- One person pushes, pulls and tips a 92 kg cart by this part.
- It joins two upright steel tubes, 35 mm in diameter, with axes 440 mm apart. The joints lie 932 mm above the floor. From there up, the tubes bend forward on a centre-line radius of 150 mm.
- Hands should hold it at 1,000 to 1,100 mm.
- The cabinet's back is 36 mm in front of the tubes' axes; a stop button on it reaches 3 mm behind them. A gloved hand needs 60 mm of clearance.
- It may reach no more than 150 mm behind the tubes' axes.
- Pull: 400 N, in any direction.
- Used outdoors.
- 40 a year.

To lift the hands above the joints without reaching far back, the handle rises from the uprights at 50° to the horizontal. Its middle then lies at about 1,060 mm, and its rear edge 122 mm behind the tubes' axes. The hand has over 80 mm to the stop button.

It is one mild steel tube, 30 x 2 mm, which a gloved hand closes round. It leaves each upright straight, bends inward and runs to a shallow point in the middle. All three bends have a 60 mm radius, so one tool makes them.

Each side takes 200 N at 166 mm from its joint: 33 N m on 1,155 mm³ is 29 MPa, low enough for welded ends that are jerked daily.

The uprights bend forward from the joints, so copes for straight 35 mm tubes would touch at the bottom and gape by almost 6 mm at the top, too much to weld on a 2 mm wall. Each end is therefore coped with a 38 mm hole saw that leans 6.3° forward with the bend, which leaves its top 6 mm longer. A straight cut can't follow the bend exactly, but the gaps are 0.9 mm at most, where a 35 mm saw would leave 1.3 mm. The ends are welded all round. Powder coating follows the welding.

The model, in CadQuery:

```python
"""Cart handle, drawn flat. The origin lies midway between the joints, level with the uprights' axes; Y runs across, and X to the rear, up the 50 degree slope once fitted."""

import math
import cadquery as cq

LOOP_D = 35
LOOP_WALL = 2
LOOP_Y = 220
COPE_D = 38  # wider than the uprights, to fit their bend within 0.9
COPE_LEAN = 6.3  # degrees forward, with the bend
COPE_AT = -1.5  # the cope's axis, along the handle from the uprights' axes
BAR_D = 30
BAR_BEND = 60
HANDLE_RISE = 50
HANDLE_LEG = 85
HANDLE_PEAK = 170


def bent_tube(points, radius, d, wall):
    path = cq.Wire.makePolygon([cq.Vector(*p) for p in points]).fillet(radius)
    return (
        cq.Workplane("YZ", origin=points[0])
        .circle(d / 2)
        .circle(d / 2 - wall)
        .sweep(cq.Workplane(obj=path))
    )


def handle_path():
    return [(0, -LOOP_Y, 0), (HANDLE_LEG, -LOOP_Y, 0), (HANDLE_PEAK, 0, 0), (HANDLE_LEG, LOOP_Y, 0), (0, LOOP_Y, 0)], BAR_BEND


HANDLE_NOTCH = (math.sin(math.radians(HANDLE_RISE - COPE_LEAN)), 0, math.cos(math.radians(HANDLE_RISE - COPE_LEAN)))


def notches(way):
    """Copes for both ends of a bar to the bent uprights, by straight cuts along `way`."""
    return (
        cq.Workplane(cq.Plane(origin=(COPE_AT, 0, 0), xDir=(0, 1, 0), normal=way))
        .pushPoints([(-LOOP_Y, 0), (LOOP_Y, 0)])
        .circle(COPE_D / 2)
        .extrude(2 * LOOP_D, both=True)
    )


result = bent_tube(*handle_path(), BAR_D, LOOP_WALL).cut(notches(HANDLE_NOTCH))
```
